- This member carries a patient's forearm in a motor-driven elbow trainer and also stops the joint at both ends.
- Measure from the elbow axis, x along the forearm.
- Drive hub, on the outer face: spigot 11.96 mm, 2.5 mm long; eight M2.5 screws on a 22 mm circle, the first at 22.5°.
- Stops: two fixed 4 mm pins at radius 25. Seen from the outer side, with the upper arm at 0° and angles anticlockwise, they stand at 25.4° and 289.6°. The forearm must stop at 30° and at 180°.
- Fixed cuff: two M3 screws at x = 62 and 78.
- Sliding cuff: its lock pin enters from the skin side, with a collar 8.4 mm across and 1.7 mm high and a 6.8 mm neck. Twelve positions, evenly from x = 111 to 177.
- Worst load: 8.4 Nm at the hub, met by 120 N sideways at x = 70, acting 51.5 mm toward the limb from the bar's middle.
- Indoors, near skin and sweat. 30 a year.

The pins fix the shape of the head. To stop at 30° and 180°, the bar needs radial faces at 0° and 105° from its own line. The metal between them therefore lies to one side of the axis and swings back to the centre line before the fixed cuff's screws. Each pin meets its face with 8.4 / 0.025 = 336 N.

The bar is 21 × 3 mm, laser-cut from 6061-T6 and powder-coated. The sideways load twists it with 6.2 Nm, which gives 109 MPa of shear against about 160 at yield; a 2 mm bar would yield.

The 12 mm bore is reamed to centre the bar on the spigot, and eight 2.7 mm holes pass the drive screws.

For the lock, a 7.2 mm slot guides the neck and 8.7 mm seats, 6 mm apart, take the collar. The two seats before the last are milled 1.9 mm deep from the skin side, enough for the 1.7 mm collar.

CAD program (CadQuery, mm):

```python
"""Forearm bar."""

import math
import cadquery as cq

HORN_PCD = 22
HORN_BOLTS = 8
HORN_CLOCK = 22.5
CLEAR = {2.2: 2.5, 2.5: 2.7, 3: 3.4, 4: 4.5}
BAR_W, BAR_T, BAR_CORNER = 21, 3, 5.5
FORE_END = 188
FORE_EYE = 177
SLOT_W = 7.2
SEAT_D = 8.7
FORE_SEATS, BLIND_SEATS, BLIND_DEPTH = 12, 2, 1.9  # evenly up to the eye; the two before it are sunk from beneath
HEAD_R, LOBE_ANGLE = 20, 105  # the forearm bar's head and its extension stop face
SPIGOT_D = 12
FORE_CUFF_AT, FORE_CUFF_SCREWS = 70, (-8, 8)
FORE_SLIDER_AT = 135
FORE_BUTTON = -24


def polar(r, angle):
    return r * math.cos(math.radians(angle)), r * math.sin(math.radians(angle))


HORN_HOLES = [polar(HORN_PCD / 2, HORN_CLOCK + k * 360 / HORN_BOLTS) for k in range(HORN_BOLTS)]


def lock_track(seats):
    """The slot in which the lock pin's neck runs, and the seats that its collar drops into."""
    return (
        cq.Sketch()
        .push([((seats[0] + seats[-1]) / 2, 0)])
        .rect(seats[-1] - seats[0], SLOT_W)
        .reset()
        .push([(x, 0) for x in seats])
        .circle(SEAT_D / 2)
        .reset()
        .clean()
    )


FORE_LOCK = FORE_SLIDER_AT + FORE_BUTTON
FORE_SLIDE = FORE_EYE - FORE_LOCK
FORE_TRACK = [FORE_LOCK + k * FORE_SLIDE / (FORE_SEATS - 1) for k in range(FORE_SEATS)]
FORE_BLIND = FORE_TRACK[-1 - BLIND_SEATS : -1]
FORE_BAR_TAPS = [(FORE_CUFF_AT + x, 0) for x in FORE_CUFF_SCREWS]

half, r = BAR_W / 2, BAR_CORNER
part = (
    cq.Workplane("XY")
    .moveTo(HEAD_R, 0)
    .lineTo(37, 0)
    .lineTo(51, -half)
    .lineTo(FORE_END, -half)
    .lineTo(FORE_END, half)
    .lineTo(57, half)
    .threePointArc((38, 24), (14, 32.5))
    .threePointArc((3, 32.5), polar(31, LOBE_ANGLE))
    .lineTo(*polar(HEAD_R, LOBE_ANGLE))
    .threePointArc((0, -HEAD_R), (HEAD_R, 0))
    .close()
    .extrude(BAR_T)
)
part = part.edges("|Z and >X").fillet(r)
part = part.edges("|Z").filter(lambda e: 30 < e.Center().x < 60).fillet(6)
part = part.edges("|Z").filter(lambda e: math.hypot(e.Center().x, e.Center().y) < 31.5).fillet(2)

track = lock_track([x for x in FORE_TRACK if x not in FORE_BLIND])
part = part.cut(cq.Workplane("XY").placeSketch(track).extrude(BAR_T))
for x in FORE_BLIND:
    part = part.cut(cq.Workplane("XY").center(x, 0).circle(SEAT_D / 2).extrude(BLIND_DEPTH))

result = (
    part.faces(">Z")
    .workplane(origin=(0, 0, 0))
    .hole(SPIGOT_D)
    .pushPoints(HORN_HOLES)
    .hole(CLEAR[2.5])
    .pushPoints(FORE_BAR_TAPS)
    .hole(3)
)
```
